A conveyor roller turns on two bearings of 15 mm bore, and this is the fixed axle through it. The bearings' outer faces are 582 apart and each is 9 wide. They sit on plastic adapter sleeves, which can be bored to any shape that leaves them a sound wall.

At each end the axle is held in a 3 mm steel side member. The members' inner faces are 606 apart, and their holes can be cut to suit. The axle must not turn in them, and it carries up to 2.9 kN for a moment, when a whole load tilts over the last roller.

A technician must be able to take a single roller out with hand tools while both side members stay in place. Toothed belts link the rollers at their front ends, and every second roller, from the first to the ninth, has flanges that keep its belts on. Nine rollers sit in each robot, so 900 axles a year, in dry indoor use.

A hexagon can't turn in a hexagonal hole, so bright hexagon bar needs no flats, keys or threaded ends. Sawing it to 622 mm is most of the work.

The bearing's 15 mm bore sets the size. At 11 mm across flats the adapter keeps about 1.1 mm of wall at the corners, and 12 mm bar would leave half that. It is strong enough: 1,470 N at each bearing, 18 mm from the side member, gives about 165 MPa with a flat on top, and bright bar yields at about 400.

The axle reaches 5 mm past each side member. An M3 hole is tapped across it near each end, 299 from the middle. A screw there has its head just inside the side member and keeps the axle from wandering. With both screws out, the axle slides forward until its rear end leaves its side member. That end is lifted, and roller and axle draw back out of the front member and the belts. A flanged roller can't be drawn out of its belts, so its plain neighbours come out first. The fifth roller is also belted to the gear motor, whose screws are loosened so that it slides up until that belt passes over its pulley's flanges.

Free-cutting steel suits the small cross threads, and zinc plating protects it.

The model, in CadQuery:

```python
"""Roller axle, drawn along z with its middle at the origin. In the robot it lies level, and the face called FRONT here looks up."""

import math
import cadquery as cq

AXLE_AF = 11
AXLE_Y = 311
KEEPER_Y = 299.25
SIDES = (1, -1)
FRONT = cq.Workplane("XZ", origin=(0, -AXLE_AF / 2, 0))

KEEPERS = [(0, s * KEEPER_Y) for s in SIDES]


def make_roller_axle():
    return (
        cq.Workplane("XY")
        .polygon(6, AXLE_AF / math.cos(math.pi / 6))
        .extrude(AXLE_Y, both=True)
        .copyWorkplane(FRONT)
        .pushPoints(KEEPERS)
        .hole(3)  # tapped
    )


result = make_roller_axle()
```
